- Carries a pair of track wheels, one on each side of a cast boss, and turns with them.
- Datum: the middle of the boss; everything is the same on both sides.
- Two sealed 6205 bearings (25 x 52 x 15 mm) sit in the boss from 10 to 25 mm out.
- Each wheel's hub is bored 25 mm and reaches from 25 to 63 mm; its nose touches the bearing's inner ring.
- The wheels must come off with a spanner.
- Load at peak drive torque: 11.4 kN across the pair at a front idler, at 38 mm from the middle on each side. Road wheels load it less, at 52 mm.
- Up to about 120 rpm, in mud and water.
- 7,000 a year.

At 7,000 a year one axle should serve every wheel, so I size it for the idler. Each wheel takes 5.7 kN, 20.5 mm outside its bearing's middle: 117 N m. A 25 mm shaft has a modulus of 1,534 mm³, which gives 76 MPa. C45 carries that without hardening.

It is turned from bar, one end after the other, and the seats are ground. A 30 mm collar, 20 mm long, stands between the bearings and sets their distance. The bearing seats are 25.01 mm for a press fit. Outside them the shaft drops to 24.96 mm, so the wheels slide on by hand.

Each end is threaded M16 from 58 mm outward. The hub ends at 63, so the nut bears on the hub and not on the shoulder, and clamps hub, inner ring and collar together. No key is needed, as the wheels only roll. The ends reach 87 mm, enough for a full lock nut.

CAD program (build123d, mm):

```python
"""Axle."""

from build123d import *

AXLE = [(16, -87, -58), (24.96, -58, -25), (25.01, -25, -10), (30, -10, 10), (25.01, 10, 25), (24.96, 25, 58), (16, 58, 87)]


def contour(steps, inside=False, edge=0.5):
    """(radius, z) along a row of steps, with a lead-in chamfer on every outside corner that stands out by more than 1.5 times edge."""
    way, points = -1 if inside else 1, []
    for k, (d, z0, z1) in enumerate(steps):
        for z, other, on in ((z0, k - 1, 1), (z1, k + 1, -1)):
            rise = way * (d - steps[other][0]) / 2 if 0 <= other < len(steps) else edge * 2
            corner = [(d / 2 - way * edge, z), (d / 2, z + on * edge)] if rise > edge * 1.5 and edge else [(d / 2, z)]
            points += corner[::on]
    return points


def spun(points):
    """Revolves a (radius, z) outline about z."""
    with BuildSketch(Plane.XZ, mode=Mode.PRIVATE) as section:
        Polygon(*points, align=None)
    return Solid.revolve(section.sketch.face(), 360, Axis.Z)


def turned(steps, bore=(), edge=0.5):
    """A turned body; a bore that doesn't run through starts at the low end."""
    low, high = steps[0][1], steps[-1][2]
    if not bore:
        return spun(contour(steps, edge=edge) + [(0, high), (0, low)])
    inner = contour(bore, True, edge)
    if bore[-1][2] < high:
        inner = inner[:-2] + [(bore[-1][0] / 2, bore[-1][2]), (0, bore[-1][2]), (0, high)]
    return spun(contour(steps, edge=edge) + inner[::-1])


with BuildPart() as axle:
    add(turned(AXLE))

result = axle.part
```
